A Wi-Fi chip in a mini drone gives off 0.55 W inside a closed plastic nose. The ground plane of its board carries off a share. Design the part that passes the rest to the air, which the rotors draw slowly along the body.

Datum: the middle of the chip, y toward the tail, z = 0 at the top of the thermal tape. The tape is 7 × 7 × 0.5 mm, sticky on both faces, 1.5 W/mK, and is the only support.

Connectors limit the length: one ends at y −6.8 mm, the next begins at y 11.7 mm. The plastic roof is 2.5 mm above the tape at 3.8 mm from the centre line and higher in the middle. Every tenth of a gram counts, and a hard landing must not tear it off. Annual quantity: 100,000.

Area for little mass is the aim, so I fold thin sheet into an open channel that lies along the airflow. Aluminium 1050-H14 conducts well and bends easily, and at 100,000 a year it is stamped from strip.

The channel is 17 mm long and 7.6 mm wide, with sides 2.2 mm high. It lies between the connectors with its middle 2.3 mm behind the chip's, and stays under the roof. Clear of the tape, both faces together give about 320 mm², against 49 mm² for the chip's top. The bends leave a flat 6.04 mm wide on the tape, so the tape costs 0.0005 / (1.5 × 0.0000423) = 7.9 K/W, or 4.3 K at 0.55 W.

The step to the air is far larger. At about 20 W/m²K in slow air, the channel alone would run 0.55 / (20 × 0.00032) = 86 K above it, too hot for the chip. With half of the heat in the ground plane it is 43 K, so the board needs unbroken copper under the chip to take at least that half. The chip's temperature in hover is still to be measured.

Sheet of 0.38 mm keeps the mass near 0.2 g, so the tape has little to hold in a landing. The inside bends have 0.4 mm radius. A 1.5 mm pilot hole locates the strip in the tool; it lies 5.5 mm behind the channel's middle, clear of the tape.

The model, in build123d:

```python
"""Heat sink. The origin is at the channel's middle, 2.3 behind the chip's, on top of the tape."""

from build123d import *

SINK_W, SINK_H, SINK_T, SINK_BEND = 7.6, 2.2, 0.38, 0.4
SINK_L = 17
SINK_HOLE = (1.5, 5.5)  # pilot hole: diameter, distance behind the middle

with BuildPart() as part:
    with BuildSketch(Plane.XZ) as section:
        Rectangle(SINK_W, SINK_H, align=(Align.CENTER, Align.MIN))
        fillet(section.vertices().group_by(Axis.Y)[0], SINK_BEND + SINK_T)
        with Locations((0, SINK_T + SINK_H)):
            RectangleRounded(SINK_W - 2 * SINK_T, 2 * SINK_H, SINK_BEND, mode=Mode.SUBTRACT)
    extrude(amount=SINK_L / 2, both=True)
    with Locations((0, SINK_HOLE[1], SINK_T)):
        Hole(SINK_HOLE[0] / 2)

result = part.part
```
